The cradle is the crossing piece in a robot arm's shoulder: it pitches on two trunnions and carries the bearings in which the upper arm rolls. The datum is the point where both axes cross.

- Trunnions: 45 mm pilots, 8 mm deep, in faces 80 mm to each side; four M6 on a 22 mm circle.
- Roll bearings: two, 90 x 115 x 13, outer faces 85 mm toward the arm and 45 mm away from it.
- Right face: pulley, four M8 on an 84 mm circle, 10 mm dowel 42 mm below.
- Left face: hood, three M4 at 62 mm radius.
- Rear end: counterweight, four M10 at ±63, ±62; drive plate, two M6 at ±70, 28 mm below, and 6 mm dowels at ±70.
- Arm end: two M8 stop buffers at ±42, 65 mm above.
- Underside, 80 mm below: guard, two M5 at ±60, 40 mm toward the arm.
- Top, 80 mm above: circuit board, two M3 at 14 and 62 mm to the right, 50 mm toward the arm.

The arm bends it with up to 220 N m. We build 300 a year.

Two axes must cross squarely in this piece, and many neighbours hang on it. I make it one block of 6061-T6, 160 x 160 x 130 mm, because a welded or bolted box would add joints between the bearing seats and the trunnion faces. At 300 a year, milling from solid needs no tooling.

The bearing centres are 117 mm apart, so 220 N m puts 220 / 0.117 = 1.9 kN on each seat. A 108 mm bore runs through, and leaves a shoulder of 3.5 mm behind each 115 mm seat. It takes out over a third of the block's weight, and leaves 26 mm of wall beside it.

That wall also takes the trunnions' threads. Below the 8 mm pilot they are 12 mm deep, and their drilled ends stop just short of the bore. The square outline gives each bolted neighbour a flat face, and leaves metal in the corners for the counterweight's M10 threads, 22 mm deep.

The drive plate's two M6 are 18 mm below the axis, and not at the brief's 28 mm. At 28 mm the right one, tapped 14 mm deep, would run into the pulley's lower rear M8, which crosses its path 11.3 mm in. At 18 mm, 4.7 mm of metal stays between the threads. I ask the drive plate's designer to move its two M6 holes up by 10 mm as well, since the plate doesn't bolt on without that.

The part in CadQuery (millimetres):

```python
"""Cradle. The origin is the datum: x to the right, y toward the arm, z up. In the code, front is the brief's rear end, and rear is its arm end."""

import math
import cadquery as cq

J3_SPAN = (-135, 135)
LEAD_IN = 0.5
HOUSED = 0.02
OVERRUN = 3
THREADS = {3: 0.5, 4: 0.7, 5: 0.8, 6: 1, 8: 1.25, 10: 1.5}  # size: pitch
BEARINGS = {"7009": (45, 75, 16), "61818": (90, 115, 13)}
SIDES = (1, -1)


def polar(radius, angle, centre=(0, 0)):
    return centre[0] + radius * math.cos(math.radians(angle)), centre[1] + radius * math.sin(math.radians(angle))


def circle(diameter, count, start=0, centre=(0, 0)):
    return [polar(diameter / 2, start + 360 * k / count, centre) for k in range(count)]


def grid(a, b, centre=(0, 0)):
    """The corners (+-a, +-b) about a centre; a pair if one of the two is 0."""
    return sorted({(centre[0] + i * a, centre[1] + j * b) for i in SIDES for j in SIDES})


def sink(places, *corners):
    """The cutter for a hole of these (diameter, depth) corners at each place, against its z."""
    points = [(0, 0)] + [(d / 2, -depth) for d, depth in corners]
    if corners[-1][0]:
        points.append((0, -corners[-1][1]))
    cutter = cq.Workplane("XZ").polyline(points).close().revolve(360, (0, 0, 0), (0, 1, 0)).val()
    return places.eachpoint(lambda loc: cutter.moved(loc), True)


def drill(diameter, depth, places):
    """Blind drilled holes."""
    return sink(places, (diameter, 0), (diameter, depth), (0, depth + 0.3 * diameter))


def tap(size, depth, places):
    """Blind tapped holes, drilled three pitches deeper."""
    pitch = THREADS[size]
    core, deep = round(size - pitch + 0.001, 2), depth + 3 * pitch
    return sink(places, (size, 0), (size, depth), (core, depth), (core, deep), (0, deep + 0.3 * core))


def seat(diameter, depth, places):
    """A bored seat with its lead-in."""
    return sink(places, (diameter + 2 * LEAD_IN, 0), (diameter, LEAD_IN), (diameter, depth))


def bearing_seat(name):
    _, outside, width = BEARINGS[name]
    return outside - (HOUSED if outside > 25 else HOUSED / 2), width


BUFFER = (16, 10)


def stop_angles(span, pin, radius, widths):
    """Where the two stops stand that a pin at this angle meets beyond the range."""
    beyond = OVERRUN + math.degrees(2 * math.asin(widths / 4 / radius))
    return pin + span[0] - beyond, pin + span[1] + beyond


CRADLE_HALF, CRADLE_Y = 80, (-45, 85)
TRUNNION_PILOT = 8
TRUNNION_BOLTS = circle(22, 4, 45)
J2_PULLEY_BOLTS = circle(84, 4, 45)
J2_DOWEL = (0, -42)
HOOD_SCREWS = [polar(62, angle) for angle in (16, 69, 122)]
BOARD_HOLES = grid(24, 0, (38, 50))
APRON_SCREWS = grid(60, 0, (0, 40))
J3_PLATE_BOLTS, J3_PLATE_DOWELS, WEIGHT_BOLTS = grid(70, 0, (0, -18)), grid(70, 0), grid(63, 62)  # the plate's bolts pass above the pulley's lower rear M8
J3_STOP_R = 77
J3_STOPS = [polar(J3_STOP_R, a) for a in stop_angles(J3_SPAN, -90, J3_STOP_R, BUFFER[0] + 8)]

front, rear = CRADLE_Y
outside, width = bearing_seat("61818")

# The outer faces, each looking out of the part
right_face = cq.Workplane(cq.Plane((CRADLE_HALF, 0, 0), (0, 1, 0), (1, 0, 0)))
left_face = cq.Workplane(cq.Plane((-CRADLE_HALF, 0, 0), (0, -1, 0), (-1, 0, 0)))
front_face = cq.Workplane(cq.Plane((0, front, 0), (1, 0, 0), (0, -1, 0)))
rear_face = cq.Workplane(cq.Plane((0, rear, 0), (-1, 0, 0), (0, 1, 0)))
top_face = cq.Workplane(cq.Plane((0, 0, CRADLE_HALF), (1, 0, 0), (0, 0, 1)))
bottom_face = cq.Workplane(cq.Plane((0, 0, -CRADLE_HALF), (-1, 0, 0), (0, 0, -1)))

cradle = (
    cq.Workplane("XZ", origin=(0, front, 0))
    .rect(2 * CRADLE_HALF, 2 * CRADLE_HALF)
    .extrude(front - rear)
    .edges("|Y")
    .fillet(8)
    .faces("<Y")
    .workplane(origin=(0, 0, 0))
    .hole(round(outside) - 7)
    .cut(seat(outside, width, front_face))
    .cut(seat(outside, width, rear_face))
)
for side in (right_face, left_face):
    cradle = cradle.cut(seat(BEARINGS["7009"][0], TRUNNION_PILOT, side))
    cradle = cradle.cut(tap(6, 12, side.workplane(offset=-TRUNNION_PILOT).pushPoints(TRUNNION_BOLTS)))

cradle = (
    cradle
    .cut(tap(8, 13, right_face.pushPoints(J2_PULLEY_BOLTS)))
    .cut(tap(4, 10, left_face.pushPoints([(-y, z) for y, z in HOOD_SCREWS])))
    .cut(drill(10, 13, right_face.pushPoints([J2_DOWEL])))
    .cut(tap(8, 12, rear_face.pushPoints(J3_STOPS)))
    .cut(tap(5, 10, bottom_face.pushPoints(APRON_SCREWS)))
    .cut(tap(10, 22, front_face.pushPoints(WEIGHT_BOLTS)))
    .cut(tap(6, 14, front_face.pushPoints(J3_PLATE_BOLTS)))
    .cut(drill(6, 8, front_face.pushPoints(J3_PLATE_DOWELS)))
    .cut(tap(3, 8, top_face.pushPoints(BOARD_HOLES)))
)

result = cradle
```
